When the lid of a vacuum tank is set down on the bench, four supports must hold its wet outlets clear of a 25 mm high drip tray. From the lid's underside, the outlets reach down 17 mm, and an M5 stud stands out 11 mm at each support. With the lid in place the supports hang outside the tank: each stud is 14 mm from the glass and 10 mm from the lid's edge, and the lid can shift 1 mm. The lid weighs 11 N, and a user may press a cartridge on with 25 N. Solvent drips are usual; 2,000 supports go out each year.

The outlets and drip tray need 17 + 25 = 42 mm at least. A length of 52 mm holds the outlets 35 mm up, 10 mm above the tray. The cost is that the lid must be lifted by a little more than that length to clear the tank.

I turn the leg from 10 mm PP rod, used at its stock diameter. PP takes solvent drips and won't chip the glass if it knocks against it. At 5 mm radius it stays 8 mm from the glass even when the lid has shifted. The whole 36 N on one leg is only 0.7 MPa at the foot, where the chamfer leaves 8 mm across.

The top is tapped M5, 13 mm deep, so the 11 mm stud never bottoms and the leg's end pulls up flat on the lid. The foot has a 1 mm chamfer.

The part in build123d (millimetres):

```python
"""Leg, drawn upside down: the tapped top, which meets the lid's underside, is at z = 0 and the foot at z = 52."""

from build123d import *

M5 = (5, 0.8)
M5_DRILL = 4.2
M5_DEPTH = 13
DRILL_BEYOND = 2
POINT = 0.3
EDGE = 0.5
LEG_D, LEG_L = 10, 52
UP = (Align.CENTER, Align.CENTER, Align.MIN)


def revolved(profile, arc=360):
    """A body of revolution about z from a list of (radius, z)."""
    with BuildPart() as body:
        with BuildSketch(Plane.XZ):
            Polygon(*profile, align=None)
        revolve(axis=Axis.Z, revolution_arc=arc)
    return body.part


def tapped(thread, drill, depth, beyond=DRILL_BEYOND, point=POINT):
    """The room of a blind thread and its drilled hole, along +z."""
    r, hole = thread[0] / 2, depth + beyond
    return revolved([(0, 0), (r, 0), (r, depth), (drill / 2, depth), (drill / 2, hole), (0, hole + point * drill)])


d = LEG_D
length = LEG_L
thread_depth = M5_DEPTH

with BuildPart() as body:
    Cylinder(d / 2, length, align=UP)
    chamfer(body.edges().group_by(Axis.Z)[-1], 2 * EDGE)
    add(tapped(M5, M5_DRILL, thread_depth), mode=Mode.SUBTRACT)

result = body.part
```
